The fixed measuring face of a micrometer is a carbide disc, 6.49 mm across and 3.2 mm thick, and this piece holds it to the arm of a steel frame. Taking the measuring face as zero, the arm's milled face lies 3.6 mm behind it; the arm is 7.8 mm deep along the axis, its flat is about 6 mm wide, and its top edge is 3.5 mm above the axis. The disc is pressed with 10 N along the axis and must not shift by a thousandth of a millimetre, in a workshop with coolant; 20,000 a year.

A plain plug with a collar does this with no loose joint. The collar is 6.49 mm across, like the disc, and 0.4 mm thick, which fills the space between disc and arm. It also stops the plug at a definite depth: 10 N on about 20 mm² of seat is only 0.5 N/mm².

The shank is 4.016 mm across for a reamed 4 mm hole. That leaves about 1 mm of arm on each side at the milled face; a thicker shank would thin it further. Its 4.5 mm length leaves room for a blind hole in the 7.8 mm arm, so coolant has no way through. A 0.3 mm chamfer leads it in.

The piece is turned from bearing steel 100Cr6. The disc is brazed on before hardening, then the shank is ground, because an interference of 0.016 mm can't be held by turning alone. In a plain corner between shank and collar the wheel would leave a radius, about 0.1 mm or more, which would ride on the edge of the reamed hole and hold the collar off the arm. So the shank has a groove against the collar, 0.5 mm wide and 0.2 mm deep, where the wheel runs out. Between groove and chamfer, 3.7 mm of shank is left to grip the hole.

The part in CadQuery (millimetres):

```python
"""Anvil. z = 0 is the collar's front, where the disc is brazed on, 3.2 mm behind the measuring face; z runs into the arm."""

import cadquery as cq

GUIDE_PLAY = 0.01
PIN_TIGHT = 0.016
EDGE = 0.3
ARM_X = -3.6
BORE_D = 6.5
TIP_L = 3.2
SPINDLE_D = BORE_D - GUIDE_PLAY  # the carbide discs are brazed on, ground flush, and lapped as a pair in the frame
ANVIL_SHANK_D, ANVIL_SHANK_L = 4, 4.5  # a solid plug, pressed into the arm to its collar

RELIEF_W, RELIEF_DEPTH = 0.5, 0.2  # groove against the collar, where the grinding wheel runs out

ANVIL_COLLAR = -ARM_X - TIP_L

result = (
    cq.Workplane("XY")
    .circle(SPINDLE_D / 2)
    .extrude(ANVIL_COLLAR)
    .union(
        cq.Workplane("XY")
        .circle((ANVIL_SHANK_D + PIN_TIGHT) / 2)
        .extrude(ANVIL_COLLAR + ANVIL_SHANK_L)
    )
    .faces(">Z")
    .chamfer(EDGE)
    .cut(
        cq.Workplane("XY", origin=(0, 0, ANVIL_COLLAR))
        .circle(SPINDLE_D / 2)
        .circle((ANVIL_SHANK_D + PIN_TIGHT) / 2 - RELIEF_DEPTH)
        .extrude(RELIEF_W)
    )
)
```
